A drone's nose camera tilts between two hollow cheeks. Each cheek is split at the height of the tilt axis, so that the camera can be laid in from above. Design the upper half of the right one. Datum: the tilt axis, with x outward from the camera's middle, y rearward and z up.

- It closes over a trunnion 7 in diameter that ends at x 14.3. The camera's flank is at x 12.6.
- The lower half spans x 12.9 to 18.3 and has an 8.8 radius about the axis. On its outer face stand two half discs about the axis, one of radius 7 out to x 19.6 and one of radius 5 out to x 20.6. It takes one 1.4 x 5 screw at x 15.6, y -5.7.
- Two ribs of the lower half rise 1.5 above the joint: one with its side at x 14.1, y 13, the other with its side at x 17.1, y 16.5.
- Five cores of 0.5 leave the trunnion and run rearward through the cheek.
- The body's belly pod begins at y 18. Ahead of the pod, the body's underside slopes down from 13.7 above the axis at y 6 to 9.8 at y 17.
- The camera weighs 6 g; landings load it fivefold.
- 100,000 a year, dry use.

Half of 6 g at five times its weight is only 0.15 N, so one screw is ample. What a single screw cannot do is stop the cap from turning. I set the inner faces of the tail's walls at x 14.0 and 17.2, 0.1 mm outside the two ribs, and these locate it.

The cap is an ABS moulding with 1.1 mm walls, open downward, so the mould needs no side movement. Half a bore that tapers from 7.23 to 7.21 mm through the wall gives the trunnion 0.2 mm of play. Behind it the cheek stays hollow, 3.2 mm wide, for the five cores to turn rearward.

The front is solid round the screw. Its head sits in a well 2 mm above the joint, which leaves 3 mm of a 5 mm screw for the lower half. Outside, the cap follows the 8.8 mm radius, then runs straight back to y 17.9, just short of the pod. Two stepped half discs stand on the outer face. The solid front runs on into the smaller disc's end wall, whose inner face is at x 19.5. If it stopped at x 19.4, it would leave a slit that needs mould steel under 0.1 mm thick.

CAD program (build123d, mm):

```python
"""Right cheek cap. It is drawn as a left one and mirrored, so outward is -x here; the origin, y and z are the brief's."""

import math
from build123d import *

WALL, SMALL_WALL = 1, 1.1  # of the body, and of the camera's housing and the cheeks
DRAFT = 1
PIN_DRAFT = 0.6  # on bosses and cored holes
SHUT_OFF = 3  # on the edges of windows and notches, where the halves of the mould shut on each other
CORNER = 0.5  # the radius of inside corners between walls
GAP = 0.1  # between pieces that are fixed to each other
PLAY = 0.25  # in plain bearings, on the diameter
SMALL_SCREW = 1.4
PILOT = 0.8  # of the screw's diameter
WELL = 4.1  # takes a PH0 driver
POD_FRONT = -71
POD_Z = 11.6
TILT_Y = -89
TILT_Z = 17.2
TRUNNION_D, TRUNNION_END = 7, 14.3
TILT_LUG_R, TILT_LUG_T, JAW_END, JAW_T, JAW_UP = 5.2, 1.6, 19, 1.7, 1.5  # the camera's stop, and the jaws on the gear motor's shaft
TILT_SHAFT = 2
TILT_FLAT = 0.5
CHEEK_R, CHEEK_X0, CHEEK_X1, CHEEK_SCREW = 8.8, 12.9, 18.3, 5.7
CHEEK_DISCS = [(7, 19.6), (5, 20.6)]  # radius, x
CHEEK_BOSS, JAW_BOSS = 2.6, 1.7  # how far the boss reaches behind its screw; less before the jaws, where it leaves room for the mould's steel
CHEEK_RIBS, CHEEK_RIB_T, CHEEK_RIB_W, CHEEK_RIB_UP = (13, 16.5), 1, 1.1, 1.5  # they locate the cap: y on the inner and the outer wall
tan = lambda degrees: math.tan(math.radians(degrees))


def spot(u, v, w, axis):
    """A point of an outline (u, v) that lies at w along the axis."""
    return Vector(*{"Z": (u, v, w), "Y": (u, w, v), "X": (w, u, v)}[axis])


def corners(points):
    """Each corner (u, v, radius) of a closed outline, with the directions that enter and leave it."""
    flat = [Vector(p[0], p[1]) for p in points]
    return [(p, (p - flat[k - 1]).normalized(), (flat[(k + 1) % len(flat)] - p).normalized(), points[k][2] if len(points[k]) > 2 else 0) for k, p in enumerate(flat)]


def outline(points, w=0, axis="Z"):
    """A closed wire through the corners, each rounded by its radius."""
    edges, ends, place = [], [], lambda p: spot(p.X, p.Y, w, axis)
    for p, a, b, r in corners(points):
        half = math.radians(a.get_angle(b)) / 2
        ends.append((p - a * (r * math.tan(half)), p + (b - a).normalized() * (r / math.cos(half) - r) if r else None, p + b * (r * math.tan(half))))
    for (start, middle, end), after in zip(ends, ends[1:] + ends[:1]):
        if middle is not None:
            edges.append(Edge.make_three_point_arc(place(start), place(middle), place(end)))
        if (after[0] - end).length > 1e-6:
            edges.append(Edge.make_line(place(end), place(after[0])))
    return Wire(edges)


def inset(points, by):
    """The outline moved inward, with concentric corners."""
    found = corners(points)
    hand = math.copysign(1, sum(a.cross(b).Z / (1 + a.dot(b)) ** 0.5 for _, a, b, _ in found))
    moved = []
    for p, a, b, r in found:
        q = p + Vector(-a.Y - b.Y, a.X + b.X) * (hand * by / (1 + a.dot(b)))
        moved.append((q.X, q.Y, r and max(r - by * math.copysign(1, hand * a.cross(b).Z), 0.2)))
    return moved


def rect(u0, u1, v0, v1, r=0):
    return [(u0, v0, r), (u1, v0, r), (u1, v1, r), (u0, v1, r)]


def stack(levels, axis="Z"):
    """A solid with straight flanks through (outline, w) levels."""
    return Solid.make_loft([outline(points, w, axis) for points, w in levels], ruled=True)


def rounded(solid, w, r, axis="Z"):
    """The solid with the edges of its end at w rounded."""
    return solid.fillet(r, [e for e in solid.edges() if all(abs((e @ t).dot(spot(0, 0, 1, axis)) - w) < 1e-4 for t in (0, 0.5, 1))])


def prism(points, w0, w1, axis="Z", draft=DRAFT, edge=0):
    """The outline at w0, drawn to w1 with draft; edge rounds its far end."""
    if draft:
        solid = stack([(points, w0), (inset(points, abs(w1 - w0) * tan(draft)), w1)], axis)
    else:
        solid = Solid.extrude(Face(outline(points, w0, axis)), spot(0, 0, w1 - w0, axis))
    return rounded(solid, w1, edge, axis) if edge else solid


def turned(profile, at=(0, 0), axis="Z"):
    """The profile (radius, w) revolved about the axis through at."""
    section = Face(outline(profile, 0, "Y"))
    return Plane(spot(*at, 0, axis), z_dir=spot(0, 0, 1, axis)).location * Solid.revolve(section, 360, Axis.Z)


def post(at, d, w0, w1, axis="Z", draft=PIN_DRAFT, lead=0):
    """A round boss or core pin of diameter d at w0, drafted toward w1; lead chamfers its far end."""
    r, way = d / 2 - abs(w1 - w0) * tan(draft), math.copysign(1, w1 - w0)
    end = [(r, w1 - way * lead), (r - lead, w1)] if lead else [(r, w1)]
    return turned([(0, w0), (d / 2, w0), *end, (0, w1)], at, axis)


def pilot(at, screw, w0, deep, axis="Z"):
    """The cored hole for a thread-forming screw, with its lead-in; deep is signed."""
    r, way = PILOT * screw / 2, math.copysign(1, deep)
    return turned([(0, w0 - way * 0.1), (r + 0.25, w0 - way * 0.1), (r, w0 + way * 0.3), (r - abs(deep) * tan(PIN_DRAFT), w0 + deep), (0, w0 + deep)], at, axis)


def well(at, screw, mouth, seat, end, axis="Z", d=WELL):
    """A screw's counterbore from its mouth to the head's seat, and its free hole on to the end."""
    r, free = d / 2, screw / 2 + 0.15
    return turned([(0, mouth), (r + abs(seat - mouth) * tan(PIN_DRAFT), mouth), (r, seat), (free, seat), (free, end), (0, end)], at, axis)


def common(solid, *others):
    for other in others:
        solid = max(solid.intersect(other).solids(), key=lambda s: s.volume)
    return solid


def join(*solids):
    add(list(solids))


def cut(*solids):
    add(list(solids), mode=Mode.SUBTRACT)


CHEEK_TAIL = POD_FRONT - TILT_Y
BELLY_Z = POD_Z - SMALL_WALL
CHEEK_IN_POD = 2.4  # the lower halves' tails reach so far into the pod


def cheek_profile(way, wall=0):
    """The left cheek from the side: a round about the axis, and a tail back to the pod. The lower tail's end leans forward from the plate."""
    r, end = CHEEK_R - wall, CHEEK_TAIL - GAP * (way > 0) + CHEEK_IN_POD * (way < 0) + wall
    under, plate = BELLY_Z - TILT_Z + wall, POD_Z - TILT_Z + wall
    tail = [(end, r), (end, -1)] if way > 0 else [(r, -r), (end - 5, under), (end, under), (end, plate), (end - (1 - plate) * tan(SHUT_OFF), 1)]
    return [(-r, -way), (-r, way * r, r), *tail]


def cheek_slab(x0, x1, way):
    return prism(rect(x0, x1, -30, 40), 0, way * 12)


def cheek(way, wall=0):
    """The upper (1) or lower (-1) half of the left cheek; with a wall, its room."""
    drum = common(prism(cheek_profile(way, wall), CHEEK_X0 - 1, CHEEK_X1 + 1, "X", 0), cheek_slab(CHEEK_X0 + wall, CHEEK_X1 - wall, way))
    discs = [common(post((0, 0), 2 * (r - wall), CHEEK_X1 - 2, x + 1, "X", 0), cheek_slab(CHEEK_X1 - 3, x - wall, way)) for r, x in CHEEK_DISCS]
    return [drum, *discs]


def cheek_room(way):
    """The room in a cheek's half, with round corners where its flanks meet its floor or roof."""
    flanks = lambda solid: [f for f in solid.faces() if abs(f.normal_at().X) > 0.9]
    rim = lambda solid: [e for f in flanks(solid) for e in f.edges() if abs((e @ 0.5).Z) > 1 and (e @ 0.5).Y < CHEEK_TAIL + CHEEK_IN_POD * (way < 0) + WALL / 2]
    return [solid.fillet(CORNER, rim(solid)) for solid in cheek(way, SMALL_WALL)]


def cheek_well():
    return well(((CHEEK_X0 + CHEEK_X1) / 2, -CHEEK_SCREW), SMALL_SCREW, CHEEK_R + 1, 2, -1, d=3.2)


def lug_way():
    """The quarter turn that the camera's lug has in the left cheek: its ends are the stops, level and down."""
    r, back = TILT_LUG_R + 0.5, -TILT_LUG_T / 2
    return prism([(back, back), (r, back), (r, r, r - 0.5), (back, r)], CHEEK_X0 - 1, TRUNNION_END + 0.3, "X", 0)


def shaft_jaws():
    """Two walls in the lower left cheek grip the gear motor's shaft across its flat, and a rib between them is its bed."""
    start, near, far = TRUNNION_END + 0.5, 0.02 - TILT_SHAFT / 2, TILT_FLAT - 0.02
    lower = [prism(rect(start, JAW_END + 0.8, near - JAW_T, near), 0, -CHEEK_R, draft=-PIN_DRAFT), prism(rect(start, JAW_END + 0.8, far, far + JAW_T), 0, -CHEEK_R, draft=-PIN_DRAFT),
             prism(rect(start + 1.2, start + 2.5, -CHEEK_SCREW + 1, far + 0.5), -TILT_SHAFT / 2 - 0.05, -CHEEK_R, draft=-0.5)]
    drum, *discs = cheek(-1, 0.5)
    tips = [prism([(y, 0), (y + s * JAW_T, 0), (y + s * (JAW_T - 0.05), JAW_UP), (y + s * 0.4, JAW_UP), (y, JAW_UP - 0.5)], start, JAW_END, "X", 0) for y, s in ((near, -1), (far, 1))]
    return [*(common(wall, drum.fuse(*discs)) for wall in lower), *tips]


def cap_ribs():
    """A rib on each wall of the lower cheek's tail rises into the cap, and keeps it from turning on its screw. The wires pass between them."""
    drum, ribs = cheek(-1, 0.5)[0], []
    for y, wall, s in zip(CHEEK_RIBS, (CHEEK_X0 + SMALL_WALL, CHEEK_X1 - SMALL_WALL), (1, -1)):
        plan = lambda start: rect(*sorted((wall + s * start, wall + s * CHEEK_RIB_W)), y - CHEEK_RIB_T / 2, y + CHEEK_RIB_T / 2)
        ribs += [common(prism(plan(-SMALL_WALL / 4), 0, -CHEEK_R, draft=-0.5), drum), prism(plan(GAP), 0, CHEEK_RIB_UP, edge=0.3)]
    return ribs


def cheek_half(way, driven):
    """A cheek's half with its bearing and screw boss. The driven one keys the gear motor's shaft; the other leads the wires back."""
    middle = (CHEEK_X0 + CHEEK_X1) / 2
    behind = JAW_BOSS if driven and way < 0 else CHEEK_BOSS
    solid = prism(rect(CHEEK_X0, CHEEK_DISCS[-1][1], -CHEEK_R - 1, -CHEEK_SCREW + behind), -12 * way, 12 * way, draft=-0.5)  # it runs into the smaller disc's end wall, and leaves no slit there
    room = [r.cut(solid) for r in cheek_room(way)]
    with BuildPart() as half:
        join(*cheek(way))
        cut(*room)
        cut(post((0, 0), TRUNNION_D + PLAY, CHEEK_X0 - 1, TRUNNION_END + 0.3, "X", 0))
        if driven:
            cut(lug_way())
        if driven and way < 0:
            join(*shaft_jaws())
        if way > 0:
            cut(cheek_well())
        else:
            join(*cap_ribs())
            cut(pilot((middle, -CHEEK_SCREW), SMALL_SCREW, 0, -4.4))
    return half.part


with BuildPart() as cap:
    mirror(cheek_half(1, False), about=Plane.YZ)

result = cap.part
```
